The electronics of a robot gripper lie in a pocket in its palm, and one side needs a cover. Datum: the palm's middle plane, z = 0; y from the arm's flange, x across.

- Palm face at z = 11.9, 54 mm wide, with M2 threads at (±22, 36) and (±22, 78). The pocket is 34 mm wide with its floor at z = 6, and must be closed off at y = 90. The circuit board in it, 32 mm wide, lies at z = 8 to 9.6 and ends at y = 90 too.
- Plugs and lead bends need room up to z = 20.
- Two data leads leave through an 8 mm grommet at (−11, 57).
- At the arm end stands the foot, a disc 57 mm across with its face at y = 12.54.
- Finger links turn on pins at (±19, 104), whose ends reach z = 20.3. Guard the gap between them as far as y = 110, even when someone presses there.
- Stay below z = 26.
- 200 a year.

A thin shell with a tongue, posts and a skirt would need an elaborate mould. At 200 a year I print it in PA12 powder, with 1.8 mm walls.

The flat front lies at z = 23, so the inside is clear up to z = 21.2. Toward the arm the front narrows from 40 to 30 mm wide. Its corners then lie 27.5 mm from the axis, within the foot's 28.5 mm, and the foot closes that end, so the shell needs no wall there. At y = 90.5 an end wall runs on down into the pocket as a skirt. At y = 90 the skirt would touch the end of the circuit board, and a printed part can easily be 0.3 mm out.

A tongue reaches to y = 113 over the gap between the fingers. Its underside lies 0.9 mm higher than the pin ends beside it. Two 4 mm props under it stop 0.3 mm above the pocket's floor, so a press there lands on the frame. The M2 heads sit deep in counterbored posts with 3.5 mm of plastic under them. On their inner side the counterbores meet the sloping wall only at about z = 20. Posts that end at z = 16.5 would each leave a hole into the electronics, still up to 2.7 mm high above the screw's head, where metal chips can fall in. So the posts run up to the front's inside at z = 21.2, and end flush with the shell's outside.

The model, in CadQuery:

```python
"""Front cover. A faceted shell over one side of the palm; its tongue runs on between the inner links."""

import cadquery as cq

CLEAR = {2: 2.4, 2.5: 2.9, 3: 3.4, 4: 4.5, 5: 5.5}
SHEET = 3.04
ADAPTER = 7
CUP_FLOOR = 2.5
PALM_TOP = SHEET + ADAPTER + CUP_FLOOR
PALM_HALF = 11.9
PALM_SIDE = 27
PALM_WEB = 6
PALM_POCKET = 17
COVER_END = 90.5  # 0.5 past the end of the circuit board
TONGUE_END = 113
COVER_OUT = 23
COVER_WALL = 1.8
COVER_SCREWS = [(x, y) for x in (-22, 22) for y in (36, 78)]
COVER_FACE = 20
OUTLET = (11, 57, 8)


def shell(wall, low):
    sections = []
    for y, inset in ((PALM_TOP + 0.3 - wall, 5), (PALM_TOP + 26, 0), (COVER_END + COVER_WALL - wall, 0)):
        side = [(PALM_SIDE - wall, low), (PALM_SIDE - wall, PALM_HALF + 1.5 - wall / 2), (COVER_FACE - inset - wall / 2, COVER_OUT - wall)]
        points = [cq.Vector(x, y, z) for x, z in [*side, *[(-x, z) for x, z in side[::-1]]]]
        sections.append(cq.Wire.makePolygon(points, close=True))
    return cq.Workplane(obj=cq.Solid.makeLoft(sections, True))


# what is hollowed out of the shell; the screws' posts are left standing in it
posts = cq.Workplane("XY").pushPoints(COVER_SCREWS).circle(3.4).extrude(COVER_OUT)
room = shell(COVER_WALL, PALM_HALF - 1).cut(posts)

tongue = (
    cq.Workplane("XY", origin=(0, 0, COVER_OUT - COVER_WALL))
    .polyline([(1 - COVER_FACE, COVER_END + 1), (COVER_FACE - 1, COVER_END + 1), (9, TONGUE_END), (-9, TONGUE_END)])
    .close()
    .extrude(COVER_WALL)
    .edges("|Z and >Y")
    .fillet(9)
)

# two props under the tongue
props = (
    cq.Workplane("XY", origin=(0, 0, PALM_WEB + 0.3))
    .pushPoints([(-6, TONGUE_END - 8), (6, TONGUE_END - 8)])
    .circle(2)
    .extrude(COVER_OUT - PALM_WEB - 1)
)

# a skirt closes the palm's pocket
skirt = cq.Workplane("XY", origin=(0, COVER_END, PALM_WEB + 0.3)).box(
    2 * PALM_POCKET - 1.6, COVER_WALL, PALM_HALF - PALM_WEB, centered=(True, False, False)
)

cover = shell(0, PALM_HALF).cut(room).union(tongue).union(props).union(skirt)

# the holes start 1 above the cover's face
cover = (
    cover.copyWorkplane(cq.Workplane("XY", origin=(0, 0, COVER_OUT + 1)))
    .pushPoints(COVER_SCREWS)
    .cboreHole(CLEAR[2], 4.2, COVER_OUT + 1 - PALM_HALF - 3.5)
    .pushPoints([(-OUTLET[0], OUTLET[1])])
    .hole(OUTLET[2], 1 + COVER_WALL + 0.1)
)

result = cover
```
